A fibre plug ships with its splice held open by a removable clip, which the fitter lifts off by hand to lock the fibre and can press on again. Until then it also keeps the housing from sliding back.

Datum: the housing's rear face, forward positive, and the plug's axis; mm. The housing is 7.3 high and 8.9 wide. Behind it, down to a collar at -2.3, the frame's neck is 7.06 wide. On the far side, from 2.45 below the axis, the neck has seats 6.4 across with 50 degree flanks.

Slots 1.2 wide, at 0.8 to 7.4, lead to the splice. Its slit runs from 1.85 above the axis down to 0.45. Shut, it is about 0.5 wide at the mouth; held open it must be 0.8. The coating's lid lies at -0.9 to 2.75, the glass's at 2.85 to 14.5. The glass must be gripped first. Two million clips a year.

Two legs must snap round the neck and let go again by hand, so the clip is moulded in acetal. Parting it under the paddle lets legs and blades lie along the draw, with a slide for the barbs.

Each lid gets its own blade, 0.8 mm thick to hold the slit open. The tips are 0.25 mm thick and taper over 0.3 mm, to find the shut slit. The coating's blade is at full thickness down to 0.8 mm above the axis, the glass's only to 1.4 mm. As the clip lifts, the glass blade therefore lets go 0.6 mm earlier.

The legs are 2.05 mm long and nearly fill the 2.3 mm gap, which blocks the housing. Their hooks spring about 0.33 mm a side over the neck, and 50 degree flanks let them ride out when pulled. A fingernail fits under the rear lip, beneath a raised tab. For pressing on, the paddle has a dished thumb pad with small pips.

The model, in FreeCAD:

```python
"""Wedge clip."""

import FreeCAD as App
import Part
from FreeCAD import Vector
from math import pi, radians, sqrt, tan

PLAY = 0.1
EDGE = 0.15
PLUG_X, PLUG_Y = 7.3, 8.9
NECK_Y = 6.8
REBATE_X = -2.45
REBATE_ANGLE = 50
SLIT_W = 0.8
CLIP_X, CLIP_Y, CLIP_REAR, SHOULDER_L, CHEEK_X, CHEEK_L = 5.6, 10.7, -2.1, 2.7, 2.0, 2.3
LEG_ROOT, LEG_TIP, LEG_TAPER, LEG_BLEND = 0.8, -3.3, 0.5, 1.5
PADDLE_W, PADDLE_ROOT, PADDLE_L, PADDLE_R, PADDLE_BLEND = 7.0, 4.4, 13.1, 0.9, 2.0
DISH_W, DISH_L, DISH_Z, DISH_DEPTH, PIP_R, PIP_PITCH, PIPS = 5.0, 9.0, 7.1, 0.5, 0.3, 1.05, (3, 6)
TAB_W, TAB_L, TAB_H, TAB_FLANK, LIP_T = 7.8, 3.5, 0.4, 0.3, 0.3
BLADES = ((1.0, 1.4, 0.8), (5.4, 1.8, 1.4))  # from, length, and the x of its full thickness; the front one is shallow and leaves first
BLADE_TIP, BLADE_TAPER, HOOK_SEAT = 0.25, 0.3, 3.2
UNDER_X = (PLUG_X + PLAY) / 2

cheek, side, leg = CLIP_Y / 2, PLUG_Y / 2, NECK_Y / 2 + 2 * PLAY
paddle, lip = PADDLE_W / 2, CLIP_REAR - TAB_L / 2 - PLAY
dish_r = (DISH_W ** 2 / 4 + DISH_DEPTH ** 2) / (2 * DISH_DEPTH)
dish_x, stretch = CLIP_X - DISH_DEPTH + dish_r, DISH_L / DISH_W


def prism(points, along):
    return Part.Face(Part.makePolygon(points + points[:1])).extrude(along)


right = [
    Vector(UNDER_X, cheek, CLIP_REAR),
    Vector(UNDER_X, cheek, SHOULDER_L),
    Vector(UNDER_X, paddle, PADDLE_ROOT),
    Vector(UNDER_X, paddle, PADDLE_L - paddle),
]
left = [Vector(p.x, -p.y, p.z) for p in reversed(right)]
outline = Part.Wire(
    Part.makePolygon(right).Edges
    + [Part.Arc(right[-1], Vector(UNDER_X, 0, PADDLE_L), left[0]).toShape()]
    + Part.makePolygon(left).Edges
    + [Part.Arc(left[-1], Vector(UNDER_X, 0, lip), right[0]).toShape()]
)
clip = Part.Face(outline).extrude(Vector(CLIP_X - UNDER_X, 0, 0))
clip = clip.makeFillet(PADDLE_BLEND, [e for e in clip.Edges if abs(e.CenterOfMass.z - PADDLE_ROOT) < 1e-6])
top = max(clip.Faces, key=lambda f: f.CenterOfMass.x)
clip = clip.makeFillet(PADDLE_R, [e for e in top.Edges if e.CenterOfMass.z > CLIP_REAR])

# cheeks beside the housing
cheeks = [
    Part.makeBox(UNDER_X - CHEEK_X, cheek - side - PLAY, CHEEK_L - CLIP_REAR, Vector(CHEEK_X, y, CLIP_REAR))
    for y in (side + PLAY, -cheek)
]
clip = clip.multiFuse(cheeks)

# legs that snap round the frame's neck
hook = REBATE_X + (leg - HOOK_SEAT) / tan(radians(REBATE_ANGLE))
legs = prism(
    [Vector(x, y, CLIP_REAR) for x, y in [
        (UNDER_X, leg), (UNDER_X, cheek), (CHEEK_X, cheek), (LEG_ROOT, side), (LEG_TIP + 0.7, side), (LEG_TIP, leg + PLAY),
        (REBATE_X - EDGE, HOOK_SEAT), (REBATE_X, HOOK_SEAT), (hook, leg),
    ]],
    Vector(0, 0, -CLIP_REAR - PLAY / 2),
)
legs = legs.makeFillet(LEG_BLEND, [e for e in legs.Edges if abs(e.CenterOfMass.x - LEG_ROOT) < 1e-6])
clip = clip.multiFuse([legs, legs.mirror(Vector(0, 0, 0), Vector(0, 1, 0))])

# the legs taper, and a fingernail fits under the lip
for corners in (
    [(LEG_TIP, CLIP_REAR), (LEG_ROOT, CLIP_REAR), (LEG_TIP, CLIP_REAR + LEG_TAPER)],
    [(UNDER_X, CLIP_REAR), (UNDER_X, lip), (CLIP_X - LIP_T, lip)],
):
    clip = clip.cut(prism([Vector(x, -CLIP_Y, z) for x, z in corners], Vector(0, 2 * CLIP_Y, 0)))

# lifting tab
rims = []
for height, inset in ((0, 0), (TAB_H, TAB_FLANK)):
    centre = Vector(CLIP_X + height, 0, CLIP_REAR)
    rim = Part.Ellipse(centre + Vector(0, TAB_W / 2 - inset, 0), centre + Vector(0, 0, TAB_L / 2 - inset), centre)
    rims.append(Part.Wire(rim.toShape()))
tab = Part.makeLoft(rims, True)
clip = clip.fuse(tab)

for z, length, x in BLADES:  # a wedge for each lid
    tip = x - BLADE_TAPER
    blade = prism(
        [Vector(px, py, z) for px, py in [
            (tip, -BLADE_TIP / 2), (x, -SLIT_W / 2), (UNDER_X, -SLIT_W / 2),
            (UNDER_X, SLIT_W / 2), (x, SLIT_W / 2), (tip, BLADE_TIP / 2),
        ]],
        Vector(0, 0, length),
    )
    clip = clip.fuse(blade)

# thumb dish and its pips
centre = Vector(dish_x, 0, DISH_Z)
pole = Vector(0, 0, dish_r * stretch)
ellipse = Part.Ellipse(centre + pole, centre + Vector(0, dish_r, 0), centre)
half = Part.Wire([
    Part.ArcOfEllipse(ellipse, 0, pi).toShape(),
    Part.LineSegment(centre - pole, centre + pole).toShape(),
])
dish = Part.Face(half).revolve(centre, Vector(0, 0, 1), 360)
clip = clip.cut(dish)

columns, rows = PIPS
grid = [
    ((i - (columns - 1) / 2) * PIP_PITCH, (j - (rows - 1) / 2) * PIP_PITCH)
    for i in range(columns)
    for j in range(rows)
]
# the axis points down to keep each seam buried in the paddle
pips = [
    Part.makeSphere(
        PIP_R,
        Vector(dish_x - sqrt(dish_r ** 2 - y ** 2 - (z / stretch) ** 2) - PIP_R / 2, y, DISH_Z + z),
        Vector(0, 0, -1),
    )
    for y, z in grid
]
result = clip.multiFuse(pips).removeSplitter()
Part.show(result)
```
